Design the fixed half of the drone's arm hinge. Datum: the pivot, z outward along the arm.

- Frame clamp: bore 50, from z = −135 to −95. A 5 mm dowel rises from below at z = −115. Seen along the arm, the fold direction is 0°, 68° or 112° from the dowel, to either side; I want one part for all.
- Moving half: 40 mm round, ball-ended, folds 90° on two opposed studs. Each has an M14 × 1 shank and a 21 mm head seated 27.8 from the axis.
- Locking collar: inner cone of 7° a side, 59.4 across at z = 23, narrowing outward. An M4 × 9 ball plunger at z = 26, opposite the fold, must engage its notches.
- Cables and a hose run through the middle.

A rotor lifts with 145 N, 531 mm beyond the pivot. Outdoors, fertiliser mist. 3,000 a year.

Barrel, knuckle and cone share one axis, so I turn this from thick 6061 tube and mill the rest. It is anodised against the mist.

The barrel is 50 mm outside and 46 inside, open for the cables. At the clamp's face the load gives 145 × 0.626 = 91 N m. Eight shallow flutes take 0.5 mm off the wall; even counted as 49 mm all round, the barrel sees 35 MPa.

The knuckle grows to 60 mm, with a 40.2 mm bore for the moving half. A 40.4 mm slot opens one side. The closed side stops the arm when it is open, and the slot's round end stops it when folded. The bore is relieved between ball and nose, so the arm bears at two places well apart.

The nose carries the 7° cone, and the plunger's thread is opposite the slot. Five dowel holes, at 0°, ±68° and ±112° from the fold, let one part serve every arm.

The part in build123d (millimetres):

```python
"""Arm socket."""

import math
from collections import namedtuple
from build123d import *

SUB = Mode.SUBTRACT
ON_FLOOR = (Align.CENTER, Align.CENTER, Align.MIN)
COARSE = {3: 0.5, 4: 0.7, 5: 0.8, 6: 1.0, 8: 1.25}


def sind(a):
    return math.sin(math.radians(a))


def cosd(a):
    return math.cos(math.radians(a))


def tand(a):
    return math.tan(math.radians(a))


FOLD_TILT = 22
Bore = namedtuple("Bore", "at along d depth pitch extra ream", defaults=(0, 0, False))  # pitch: tapped; extra: drilled on past the thread


def tapped(at, along, d, depth, extra=0, pitch=None):
    return Bore(at, along, d, depth, pitch or COARSE[d], extra)


def tap_drill(hole):
    return round(hole.d - hole.pitch + 0.001, 1)


def drill(holes):
    """Cuts drilled and tapped holes into the part that is being built."""
    for h in holes:
        with Locations(Plane(h.at, z_dir=h.along)):
            Cylinder(h.d / 2, h.depth, align=ON_FLOOR, mode=SUB)
            if h.extra:
                Cylinder(tap_drill(h) / 2, h.depth + h.extra, align=ON_FLOOR, mode=SUB)


def outline(corners, inset=0.0, least=0.4):
    """A face in XY from corners (x, y, radius), anticlockwise, drawn in by inset."""
    points, ends = [Vector(c[0], c[1]) for c in corners], []
    for k, p in enumerate(points):
        u, v = (p - points[k - 1]).normalized(), (points[(k + 1) % len(points)] - p).normalized()
        turn = math.atan2(u.cross(v).Z, u.dot(v))
        inward = (Vector(-u.Y, u.X) + Vector(-v.Y, v.X)).normalized()
        p, side = p + inward * (inset / math.cos(turn / 2)), math.copysign(1, turn)
        r = max(corners[k][2] - side * inset, least) if len(corners[k]) > 2 and corners[k][2] else 0
        reach = r * abs(math.tan(turn / 2))
        ends.append((p - u * reach, p + inward * (side * r * (1 / math.cos(turn / 2) - 1)), p + v * reach))
    edges = []
    for k, (a, middle, b) in enumerate(ends):
        if (a - b).length > 1e-6:
            edges.append(Edge.make_three_point_arc(a, middle, b))
        if (b - (c := ends[(k + 1) % len(ends)][0])).length > 1e-6:
            edges.append(Edge.make_line(b, c))
    return Face(Wire(edges))


def drafted(corners, z0, z1, draft=0.0, inset=0.0, mode=Mode.ADD, on=Plane.XY):
    """An outline raised from z0 to z1, leaning in by the draft angle."""
    first = on.offset(z0) * outline(corners, inset)
    if draft:
        return loft([first, on.offset(z1) * outline(corners, inset + abs(z1 - z0) * tand(draft))], ruled=True, mode=mode)
    return extrude(first, z1 - z0, dir=on.z_dir, mode=mode)


def post(spots, d, z0, z1, draft=0.0, mode=Mode.ADD, on=Plane.XY):
    """Round bosses or holes, d across at z0, narrowing toward z1 by the draft angle."""
    way, high = on.z_dir * math.copysign(1, z1 - z0), abs(z1 - z0)
    with Locations(*[Plane(on.from_local_coords((x, y, z0)), z_dir=way) for x, y in spots]):
        if draft:
            Cone(d / 2, d / 2 - high * tand(draft), high, align=ON_FLOOR, mode=mode)
        else:
            Cylinder(d / 2, high, align=ON_FLOOR, mode=mode)


CENTRE = [(0, 0)]
ALONG_X = Plane.YZ  # sketches in (y, z), raised along +x
ALONG_Y = Plane((0, 0, 0), x_dir=(1, 0, 0), z_dir=(0, -1, 0))  # sketches in (x, z), raised along -y


def half_section(profile):
    """The face that a turned piece is revolved from: (r, z), or (r, z, R) at the end of an arc, R > 0 for an anticlockwise one."""
    with BuildSketch(Plane.XZ) as section:
        with BuildLine():
            for a, b in zip(profile, [*profile[1:], profile[0]]):
                if len(b) > 2:
                    RadiusArc(a[:2], b[:2], -b[2])
                elif a[:2] != b:
                    Line(a[:2], b)
        make_face()
    return section.sketch


def turned(outside, inside=()):
    """Revolves about z. Both profiles run toward +z; without an inside the piece is solid."""
    back = list(reversed(inside)) or [(0, outside[-1][1]), (0, outside[0][1])]
    return revolve(half_section([*outside, *back]), Axis.Z)


def capsule(a, b, r):
    """Cuts a groove with round ends."""
    with BuildPart(mode=Mode.PRIVATE) as tool:
        revolve(half_section([(0, -r), (r, 0, r), (r, math.dist(a, b)), (0, math.dist(a, b) + r, r)]), Axis.Z)
    add(Plane(a, z_dir=Vector(b) - Vector(a)) * tool.part, mode=SUB)


def ring(bore, outside, z0, z1):
    with BuildPart() as part:
        post(CENTRE, outside, z0, z1)
        post(CENTRE, bore, z0, z1, mode=SUB)
    return part.part


BARREL_D = 50
CLAMP_L = 40
DOWEL_S = -CLAMP_L / 2
DOWEL_D = 5
PIVOT_S = 95  # from the clamp's face
KNUCKLE_D, TROUGH_D, SLOT_W, NOSE_END = 60, 40.2, 40.4, 36
CONE_R, CONE_Z, CONE_ANGLE = 29.7, 23, 7
SOCKET_END = -PIVOT_S - CLAMP_L


def on_cone(z):
    return CONE_R - (z - CONE_Z) * tand(CONE_ANGLE), z


STUD_SEAT = 27.8
STUD_THREAD = (14, 1)
STUD_HEAD = (21, 11)
CLOCKINGS = [0, 90 - FOLD_TILT, FOLD_TILT - 90, 90 + FOLD_TILT, -90 - FOLD_TILT]  # one socket serves all six arms
FLUTES, FLUTE_D, FLUTE_DEPTH, FLUTE_Z = 8, 15.875, 0.5, (-85, -42)
SOCKET_GROOVES = [(-13.5, -12), (12, 13.5)]
SCORES, SCORE_D, SCORE_R, SCORE_Z = (55, 125, 160, 200, 235, 305), 6.35, KNUCKLE_D / 2 + 2.2, 11  # they part the band between the grooves into blocks
SOCKET_OUT = [(24.5, SOCKET_END), (25, SOCKET_END + 0.5), (25, -19), (KNUCKLE_D / 2, -16), (KNUCKLE_D / 2, 16), (CONE_R, 16.8), on_cone(CONE_Z), on_cone(NOSE_END - 0.8), (27.2, NOSE_END)]
SOCKET_RELIEF = (25, 9.5, 21.5)  # radius, from, to: the tongue bears at its ball and in the nose
SOCKET_IN = [(23.6, SOCKET_END), (23, SOCKET_END + 0.6), (23, -12), (TROUGH_D / 2, -9), (TROUGH_D / 2, SOCKET_RELIEF[1]), SOCKET_RELIEF[:2], SOCKET_RELIEF[::2], (TROUGH_D / 2, SOCKET_RELIEF[2]), (TROUGH_D / 2, NOSE_END - 0.5), (TROUGH_D / 2 + 0.5, NOSE_END)]
DETENT_Z = 26
DETENT_HOLE = tapped((-KNUCKLE_D / 2, 0, DETENT_Z), (1, 0, 0), 4, 11)
SOCKET_STUD_HOLES = [tapped((0, s * STUD_SEAT, 0), (0, -s, 0), STUD_THREAD[0], 9.5, pitch=STUD_THREAD[1]) for s in (-1, 1)]
SOCKET_DOWEL_HOLES = [Bore((25 * cosd(a), 25 * sind(a), DOWEL_S - PIVOT_S), (-cosd(a), -sind(a), 0), DOWEL_D + 0.1, 5) for a in CLOCKINGS]

with BuildPart() as socket:
    turned(SOCKET_OUT, SOCKET_IN)
    for z0, z1 in SOCKET_GROOVES:
        add(ring(KNUCKLE_D - 2, KNUCKLE_D + 2, z0, z1), mode=SUB)
    r = FLUTE_D / 2
    with BuildPart(mode=Mode.PRIVATE) as flute:
        revolve(half_section([(0, FLUTE_Z[0] - r), (r, FLUTE_Z[0], r), (r, FLUTE_Z[1]), (0, FLUTE_Z[1] + r, r)]), Axis.Z)
    with PolarLocations(BARREL_D / 2 + r - FLUTE_DEPTH, FLUTES, 180 / FLUTES):
        add(flute.part, mode=SUB)
    for a in SCORES:
        capsule(*[(SCORE_R * cosd(a), SCORE_R * sind(a), z) for z in (-SCORE_Z, SCORE_Z)], SCORE_D / 2)
    drafted([(-SLOT_W / 2, -SLOT_W / 2, SLOT_W / 2), (SLOT_W / 2, -SLOT_W / 2, SLOT_W / 2), (SLOT_W / 2, NOSE_END + 1), (-SLOT_W / 2, NOSE_END + 1)], 1, KNUCKLE_D, mode=SUB, on=ALONG_X)
    for side in (-1, 1):  # seats of the pivot studs
        post(CENTRE, STUD_HEAD[0] + 1, side * STUD_SEAT, side * KNUCKLE_D, mode=SUB, on=ALONG_Y)
    drill([*SOCKET_STUD_HOLES, *SOCKET_DOWEL_HOLES, DETENT_HOLE])

result = socket.part
```
